A drone's spray tank must breathe as it empties, through a hand-tightened cap on its top that also opens for cleaning. The neck has a plain tip 63.6 mm across, an M68 x 3 thread from 5 to 17 mm below its rim, and a flange 74 mm across at 30 mm below. A foam ring, cut 64.8 mm across and 2 mm thick when shut, seals on the rim and is to stay in the cap when this is taken off. Air comes in through a bought rubber duckbill valve, which snaps into an 8 mm hole in a 2.5 mm wall. Wet gloves and crop chemicals are the rule; 400 caps are needed a year, and tooling money is short.

Polypropylene stands up to crop chemicals and moulds cheaply. An unscrewing core would not pay for 400 caps a year, so the cap is moulded with a plain, slightly tapered bore and its thread is cut on the lathe afterwards.

The thread starts 2.5 mm below the rim's level. Above it the bore stays at its moulded size of about 64.2 mm, a pocket that grips the foam ring.

The top is 2.5 mm thick, as the duckbill's groove needs, with the 8 mm hole in its middle. The skirt makes the cap 31 mm high: it covers the neck's whole thread and ends 3.5 mm above the flange, so the cap always closes on the foam and never on the flange. Twelve upright ribs give a wet glove its grip, and taper with the wall so that the cap leaves the mould.

The part in FreeCAD (millimetres):

```python
"""Vent cap."""

import math
import FreeCAD as App
import Part
from FreeCAD import Vector

DRAFT = 1.5
VENT_D = 68
NECK_PITCH = 3
NECK_TIP = 2.5
CAP_WALL = 2.5
CAP_GASKET_T = 2
BREATHER_D = 8
VENT_CAP_H = 31
VENT_RIBS = 12
PLUS_Z = Vector(0, 0, 1)
MINUS_Z = Vector(0, 0, -1)


def tan(angle):
    return math.tan(math.radians(angle))


def cap_core(thread):
    return thread / 2 - 0.54 * NECK_PITCH


def cap_room(thread, height):
    """Inside a screw cap as it is moulded; its gasket lies on z = 0."""
    rim = CAP_GASKET_T + CAP_WALL - height
    return Part.makeCone(cap_core(thread), cap_core(thread) - 0.3, CAP_GASKET_T - rim, Vector(0, 0, rim))


def cap_blank(thread, height, ribs):
    top, r = CAP_GASKET_T + CAP_WALL, thread / 2 + CAP_WALL
    foot, lean = top - height, height * tan(DRAFT)
    cap = Part.makeCone(r + lean, r, height, Vector(0, 0, foot))
    cap = cap.makeFillet(2, [e for e in cap.Edges if abs(e.BoundBox.ZMin - top) < 0.01])
    # grip ribs
    rib = Part.makeCone(2.4, 2.4 - lean, height - 3, Vector(-(r + 0.3), 0, foot))
    grip = [rib.rotated(Vector(0, 0, 0), PLUS_Z, i * 360 / ribs) for i in range(ribs)]
    cap = cap.multiFuse(grip).removeSplitter()
    return cap.cut(cap_room(thread, height))


def vent_cap_blank():
    cap = cap_blank(VENT_D, VENT_CAP_H, VENT_RIBS)
    return cap.cut(Part.makeCylinder(BREATHER_D / 2, 10, Vector(0, 0, 0), PLUS_Z))


cap = vent_cap_blank()
cap = cap.cut(Part.makeCylinder(VENT_D / 2, VENT_CAP_H, Vector(0, 0, -NECK_TIP), MINUS_Z))

result = cap.removeSplitter()
Part.show(result)
```
